A folding arm leads a 7.5 mm cable harness from a fixed box to a sliding drawer, and this is the half that pivots on the drawer. Box pivot and drawer pivot lie in line with the travel, 50.5 mm apart when the drawer is shut and 558.5 mm when open; the other half has the same length between pivots. Sideways there is 340 mm from the pivot line to the nearest wall. All pivots are 5 mm screw shoulders with 10 mm washers. The harness lies on top and is held by two 2.5 mm cable ties, which must not creep along. With the arm open the elbow hangs about 1 N on this half, whose underside runs 13 mm above equipment in the next rack unit. Production is 3,000 a year.

Two equal halves must span 558.5 mm, so each needs more than 279 mm between pivots. At 310 mm the elbow still stands about 135 mm to the side when open, and the arm folds again when the drawer is pushed. Folded, the link reaches 317 mm sideways, inside the 340 mm.

The link is a flat strip of DC01 steel, 16 mm wide with round ends, laser cut and zinc plated. Thickness follows from sag. Held at the drawer pivot with 1 N at the elbow, 2 mm steel drops about 4 mm. At 1 mm it would drop eight times as far, some 35 mm, and catch the unit below.

Both pivot holes are 5.2 mm, which gives 0.2 mm of play on the shoulders. Pairs of notches, 4 mm long and 2 mm deep, at 85 and 205 mm from the drawer pivot keep the ties in place.

CAD program (CadQuery, mm):

```python
"""Drawer link."""

import cadquery as cq

SIDES = (1, -1)
ARM_L = 310
ARM_W = 16
ARM_T = 2
ARM_TIES = (85, 205)
elbow_d = 5.2

link = (
    cq.Workplane("XY")
    .center(ARM_L / 2, 0)
    .slot2D(ARM_L + ARM_W, ARM_W)
    .extrude(ARM_T)
)

# seats for the ties
seats = (
    cq.Workplane("XY")
    .pushPoints([(x, s * ARM_W / 2) for x in ARM_TIES for s in SIDES])
    .rect(4, 4)
    .extrude(ARM_T)
)
link = link.cut(seats)

holes = (
    cq.Workplane("XY")
    .circle(2.6)
    .moveTo(ARM_L, 0)
    .circle(elbow_d / 2)
    .extrude(ARM_T)
)
link = link.cut(holes)

result = link
```
